A drone's camera tilts inside a small ball. This is the ball's rear part, which holds the camera and turns on the tilt axis. Origin: the ball's centre; x along the tilt axis, the camera looking along −y.

- Camera: body 56 mm wide and 44 mm high, from y = −19 to 35, with lenses that reach y = −45; about 0.3 kg. Two M3 threads in its rear face at x = ±16.
- Motor side: a face at x = 42 with three M3 threads on a 22 mm circle. The screws go in from inside the ball.
- Bearing side: a hollow pin, 14 mm in diameter, enters 4 mm deep from x = −42. The camera's lead passes through it.
- The yoke's arms stand at x = ±43, and its disc 62 mm above the centre.
- A front cover meets this piece at y = −25, with 2.9 × 9.5 mm tapping screws at x = ±20, z = ±38.
- Up to 0.5 N m at the tilt axis; wind at 25 m/s.
- 12 a year.

The shell should be light, so that the tilt motor can hold the picture still, and it has seats facing four ways. Sintered PA12 makes it in one piece without tools.

It is cut from a ball of 58 mm radius, which turns 4 mm clear of the yoke's disc. Flats at x = ±42 leave 1 mm to the arms. The round wall is 2.5 mm; the flats and the rear wall are 4 mm, because motor, pin and camera are fixed there. The camera's rear face lies flat on the rear wall, held by two M3 screws from behind.

Three 3.4 mm holes take the motor's screws. As their heads lie inside, three 4 mm holes in the opposite flat let a driver through. The pin's hole is 14.3 mm, to leave glue room. Thick bosses behind the front edge hold the cover's screws in 2.3 mm holes, 10 mm deep.

The part in CadQuery (millimetres):

```python
"""Camera shell."""

import math
import cadquery as cq

GLUE = 0.15
PILOT = 2.2
BALL_R, BALL_HALF, BALL_WALL, FACE_Y, FACE_FLAT = 58, 42, 2.5, -25, -50
FACE_SCREWS = [(x, z) for x in (-20, 20) for z in (-38, 38)]
CAMERA = (56, 70, 44)
CAMERA_SCREWS = [(16, 0), (-16, 0)]
TILT_PCD = 22
TRUNNION_SPIGOT = (14, 4)


def ring(radius, count, start=0):
    return [(radius * math.cos(a), radius * math.sin(a)) for a in (math.radians(start + 360 * k / count) for k in range(count))]


def ball():
    """The whole ball with its flats and the bosses inside."""
    room_flats = cq.Workplane(origin=(0, (FACE_FLAT + BALL_WALL + CAMERA[1] / 2) / 2, 0)).box(
        2 * BALL_HALF - 8, CAMERA[1] / 2 - FACE_FLAT - BALL_WALL, 2 * BALL_R
    )
    bosses = (
        cq.Workplane()
        .pushPoints([(x, FACE_Y - 4, z * 1.2) for x, z in FACE_SCREWS])
        .box(13, 32, 26)
    )
    room = cq.Workplane("YZ").sphere(BALL_R - BALL_WALL).intersect(room_flats).cut(bosses)
    flats = cq.Workplane(origin=(0, (FACE_FLAT + CAMERA[1] / 2 + 4) / 2, 0)).box(
        2 * BALL_HALF, CAMERA[1] / 2 + 4 - FACE_FLAT, 2 * BALL_R + 2
    )
    return cq.Workplane("YZ").sphere(BALL_R).intersect(flats).cut(room)


TILT_SCREWS = ring(TILT_PCD / 2, 3, 90)

side = cq.Workplane("YZ")
face = cq.Workplane("XZ", origin=(0, FACE_Y, 0))
middle = cq.Workplane("XZ")

shell = (
    ball()
    .intersect(face.rect(4 * BALL_R, 4 * BALL_R).extrude(-2 * BALL_R))
    .cut(side.circle(TRUNNION_SPIGOT[0] / 2 + GLUE).extrude(-BALL_R))
    .cut(side.pushPoints(TILT_SCREWS).circle(1.7).extrude(BALL_R))
    .cut(side.pushPoints(TILT_SCREWS).circle(2).extrude(-BALL_R))  # for the driver
    .cut(face.pushPoints(FACE_SCREWS).circle(PILOT / 2 + 0.05).extrude(-10))
    .cut(middle.pushPoints(CAMERA_SCREWS).circle(1.7).extrude(-BALL_R))
)

result = shell
```
